A toy robot's sword is made in two halves that meet on the plane of its blade, and this is the left one; the child pulls the sword out of the fist and pushes it back. Take the fist's middle as origin, x square to the blade and z up. The fist has a socket 4.7 mm in x by 8.2 mm in y, from z 12.5 down to z -9, where a foam pad presses on a shank 4.5 mm thick. Two tapping screws, 1.7 x 5 mm with 3.2 mm heads, enter from this side at z 27 and 111 and thread into the other half, whose two bosses, 3.4 mm across, reach 0.8 mm into this one. The sword should stand at least 110 mm above the fist and weigh no more than 10 g in all. It will be bent, trodden on and pointed at faces. Yearly: 100,000.

Something long and thin in a child's hand must bend and not splinter, so the half is moulded in polypropylene. The screws do the joining, because cement hardly holds on this plastic.

The shank's half is 2.25 mm thick and 8 mm wide. It is solid, as the foam presses on it, and it ends at z -8 in a tapered tip that finds the socket. The hilt starts at z 12.8, just above the fist.

Hilt and blade are hollowed from the seam to save weight. About 1.5 mm of wall stays, and the finished sword is still to be weighed against 10 g. Both screw heads lie in wells, bearing 2.2 mm from the seam.

The blade ends blunt at z 131, which is 118.5 mm above the fist. Run out to a tip at z 136, it would be only 2 mm wide and 1.8 mm thick on the whole sword, and pointed at a face it could injure an eye. The end is 9.2 mm wide and 2 mm thick on each half, so 4 mm on the whole sword, before its edges are rounded. The right half must end in the same shape, which is asked of its designer. The blade's edge is 1.2 mm thick on this half, so 2.4 mm on the whole sword, and nowhere under 1.1 and 2.2 mm; outer edges are rounded 0.6 mm, but 1.5 mm on the blade's head, from z 101 to its end. Beads and two studs on the hilt are relief that releases with the half.

The model, in CadQuery:

```python
"""Sword left."""

import math
import cadquery as cq

DRAFT, RIB_DRAFT = 1.0, 0.6
X = cq.Vector(1, 0, 0)
Z = cq.Vector(0, 0, 1)
SHORT_SCREW = (1.7, 5, 3.2, 1.45)
SPIGOT, SEAT = 0.8, 2.2  # a boss enters the other half by SPIGOT; the head bears SEAT from the seam
TANG = (4.5, 8, 8)  # the whole sword's shank: thick, wide, below the fist's middle
HILT_WING = [(5, 3, 18), (4.2, 12.5, 23), (1.8, 20.6, 15.4), (2.6, 21.6, 19), (4.6, 17.4, 37.4), (4.6, 13, 37.4), (5, 3, 31)]  # x, y, z
HILT_CORE = [(4.6, 5.4, 12.8), (5.6, 8.6, 22), (5.6, 8.6, 33), (4.8, 7.8, 41.4), (3.8, 6.8, 43)]
WING_BEADS = [[(18.4, 19.6), (13.2, 24.4), (9, 24)], [(19.6, 20), (16.4, 35.8), (12.6, 35.4), (9, 33.2)]]
CORE_BEADS = [[(7.6, 32.6), (3.6, 30.8), (-3.6, 30.8), (-7.6, 32.6)], [(7.4, 23), (4, 19), (0, 17.6), (-4, 19), (-7.4, 23)]]
BLADE = [(2.9, 3.4, 36), (1.2, 5.7, 36), (2.9, 3.4, 110), (1.2, 5.6, 110)]
BLADE_HEAD = [(2.9, 3.4, 101), (1.2, 5.6, 101.4), (4.1, 3.6, 108), (1.2, 11.4, 107), (1.1, 10.6, 115), (3.9, 3, 117), (1.3, 8.2, 123),
              (2, 4.6, 131)]  # it ends blunt, as it will be pointed at faces
SWORD_SCREWS = [(0, 0, 27), (0, 0, 111)]


def spot(axis, level, u, v):
    """The point (u, v) of a sketch that lies square to an axis."""
    return cq.Vector({"x": (level, u, v), "z": (u, v, level)}[axis])


def rectangle(u0, u1, v0, v1):
    return [(u0, v0), (u1, v0), (u1, v1), (u0, v1)]


def symmetric(points):
    """Half an outline, completed across the first coordinate."""
    return points + [(-u, v) for u, v in points[::-1]]


def face(points):
    return cq.Face.makeFromWires(cq.Wire.makePolygon(points, close=True))


def sewn(faces):
    return cq.Workplane(obj=cq.Solid.makeSolid(cq.Shell.makeShell(faces)))


def contour(outline, axis, level, inset):
    """The corners of an outline, set in by inset."""
    points = [cq.Vector(u, v, 0) for u, v in outline]
    turn = math.copysign(1, sum(a.cross(b).z for a, b in zip(points, points[1:] + points[:1])))
    corners = []
    for k, point in enumerate(points):
        into, out = (point - points[k - 1]).normalized(), (points[(k + 1) % len(points)] - point).normalized()
        p = point + Z.cross(into + out) * (turn * inset / (1 + into.dot(out)))
        corners.append(spot(axis, level, p.x, p.y))
    return corners


def tiers(outline, axis, steps):
    """An outline extruded through steps of (level, inset): drafted walls and chamfers."""
    rings = [contour(outline, axis, *step) for step in steps]
    faces = [face(rings[0]), face(rings[-1])]
    for lower, upper in zip(rings, rings[1:]):
        for k in range(len(lower)):
            faces.append(face([lower[k - 1], lower[k], upper[k], upper[k - 1]]))
    return sewn(faces)


def slab(outline, axis, start, end, draft=DRAFT):
    """An outline extruded from start to end; it narrows by the draft."""
    return tiers(outline, axis, [(start, 0), (end, abs(end - start) * math.tan(math.radians(draft)))])


def section(at):
    """A workplane through at whose x is a radius and whose y runs along X."""
    radial = cq.Vector(0, math.cos(math.radians(37)), math.sin(math.radians(37)))
    return cq.Workplane(cq.Plane(origin=at, xDir=radial, normal=radial.cross(X)))


def turned(profile, at):
    """A profile of (radius, height) revolved about X."""
    points = [(0, profile[0][1]), *profile, (0, profile[-1][1])]
    return section(at).polyline(points).close().revolve(360, (0, 0, 0), (0, 1, 0))


def dome(at, d, height, root=1.0):
    """A rivet head or stud whose root is sunk in the wall."""
    r = d / 2
    centre = (height * height - r * r) / (2 * height)
    radius, angle = height - centre, (math.atan2(-centre, r) + math.pi / 2) / 2
    middle = (radius * math.cos(angle), centre + radius * math.sin(angle))
    return (
        section(at)
        .moveTo(0, -root)
        .lineTo(r + 0.03, -root)
        .lineTo(r, 0)
        .threePointArc(middle, (0, height))
        .close()
        .revolve(360, (0, 0, 0), (0, 1, 0))
    )


def facet_planes(corners):
    """The planes (normal, distance) that wrap the corners and run back, drafted, to the seam."""
    dot = lambda a, b: a[0] * b[0] + a[1] * b[1] + a[2] * b[2]
    unit = lambda a: tuple(c / math.sqrt(dot(a, a)) for c in a)
    points, found = sorted({*corners, *((0, y, z) for _, y, z in corners)}), []
    triples = [(a, b, c) for i, a in enumerate(points) for j, b in enumerate(points[i + 1:], i + 1) for c in points[j + 1:]]
    for a, b, c in triples:
        u, v = [q - p for p, q in zip(a, b)], [q - p for p, q in zip(a, c)]
        normal = (u[1] * v[2] - u[2] * v[1], u[2] * v[0] - u[0] * v[2], u[0] * v[1] - u[1] * v[0])
        area = math.sqrt(dot(normal, normal))
        for n in (unit(normal), unit([-k for k in normal])) if area > 1e-6 else ():
            level = dot(n, a) + 1e-6
            if all(dot(n, p) < level for p in points):
                found.append((area, n))
    lean, normals = math.sin(math.radians(DRAFT)), []
    for _, n in sorted(found, reverse=True):
        if -0.5 < n[0] < lean:
            n = unit((lean, n[1], n[2]))
        if all(dot(n, m) < 0.9995 for m in normals):
            normals.append(n)
    return [(cq.Vector(*n), max(dot(n, p) for p in points)) for n in normals]


def facet(corners, wall=0):
    """A faceted block of armour through its corners. With a wall: the room inside, open at the seam; a negative one grows it."""
    planes = [(n, d - wall if n.x > -0.999 else d + (wall > 0) * 1.5) for n, d in facet_planes(corners)]
    faces = []
    for normal, distance in planes:
        plane = cq.Plane(origin=normal * distance, normal=normal)
        polygon = [plane.origin + plane.xDir * u + plane.yDir * v for u, v in rectangle(-600, 600, -600, 600)]
        for n, d in (p for p in planes if p[0] is not normal):
            heights, kept = [n.dot(p) - d for p in polygon], []
            for k, (p, h) in enumerate(zip(polygon, heights)):
                if h * heights[k - 1] < 0:
                    kept.append(p + (polygon[k - 1] - p) * (h / (h - heights[k - 1])))
                kept += [p] * (h <= 0)
            polygon = [p for k, p in enumerate(kept) if (p - kept[k - 1]).Length > 1e-7]
        if len(polygon) > 2:
            faces.append(face(polygon))
    return sewn(faces)


# All that lies past the seam
beyond = cq.Workplane("YZ").rect(900, 900).extrude(450)


def armour(corners, edge):
    """A faceted block with rounded edges, which stands on the seam."""
    skins = facet(corners, edge).val().shell([], edge).Shells()
    rounded = cq.Solid.makeSolid(max(skins, key=lambda skin: skin.Area()))
    return cq.Workplane(obj=rounded).intersect(beyond)


def stroke(points, width):
    """The outline of a line of some width: a panel seam or a bead."""
    path = [cq.Vector(u, v, 0) for u, v in points]
    ways = [(b - a).normalized() for a, b in zip(path, path[1:])]
    sides = [Z.cross(a + b) * (width / 2 / (1 + a.dot(b))) for a, b in zip(ways[:1] + ways, ways + ways[-1:])]
    return [(p.x, p.y) for p in [p + s for p, s in zip(path, sides)] + [p - s for p, s in zip(path, sides)][::-1]]


def beads(lines, block):
    """Reliefs that follow a face: the strokes, up to the grown body."""
    grown = facet(block, -0.6)
    lean = 4 * math.tan(math.radians(RIB_DRAFT))
    return [tiers(stroke(line, 1.2), "x", [(0, -lean), (8, lean)]).intersect(grown) for line in lines]


def surface(corners, y, z):
    """Where the line through (y, z) along X leaves the block."""
    at = cq.Vector(0, y, z)
    return at + X * min((d - n.dot(at)) / n.x for n, d in facet_planes(corners) if n.x > 1e-6)


def head_well(at, screw):
    """The well that takes the screw's head: its body and its stepped hole."""
    d, _, head, _ = screw
    seat, shank = d + 0.05, d / 2 + 0.15
    r = head / 2 + 1.4
    hole = [(seat, -1), (seat, SPIGOT), (shank, SPIGOT), (shank, SEAT), (head / 2 + 0.2, SEAT), (head / 2 + 0.8, 60)]
    return turned([(r, 0), (r + 60 * math.tan(math.radians(RIB_DRAFT)), 60)], at), turned(hole, at)


def tang(top):
    thick, wide, deep = TANG
    return tiers(rectangle(-thick / 2, thick / 2, -wide / 2, wide / 2), "z", [(-deep, 1.1), (-deep + 2, 0), (top, 0)])


this_side = lambda corners, *ways: [(x, s * y, z) for x, y, z in corners for s in ways]
blocks = [this_side(HILT_WING, 1), this_side(HILT_WING, -1), this_side(HILT_CORE, 1, -1), this_side(BLADE, 1, -1),
          this_side(BLADE_HEAD, 1, -1)]

half = tang(16).intersect(beyond)
for block in blocks[:4]:
    half = half.union(armour(block, 0.6))
half = half.union(armour(blocks[4], 1.5))

for trim in [dome(surface(blocks[0], 14.6, 28.6), 4.2, 1.7), *beads(WING_BEADS, blocks[0])]:
    half = half.union(trim).union(trim.mirror("XZ"))
for bead in beads(CORE_BEADS, blocks[2]):
    half = half.union(bead)

room = slab(rectangle(-3, 3, 38, 107), "x", -1, 1.4).union(
    slab(symmetric([(3, 103), (7.4, 108.4), (6.4, 116), (1.6, 124)]), "x", -1, 1.7, 35)
)
for block in blocks[:3]:
    room = room.union(facet(block, 1.5))

# Hollow the half shell, leaving the wells of its screws
wells = [head_well(at, SHORT_SCREW) for at in SWORD_SCREWS]
for body, _ in wells:
    room = room.cut(body)
half = half.cut(room)
for _, hole in wells:
    half = half.cut(hole)

result = half
```
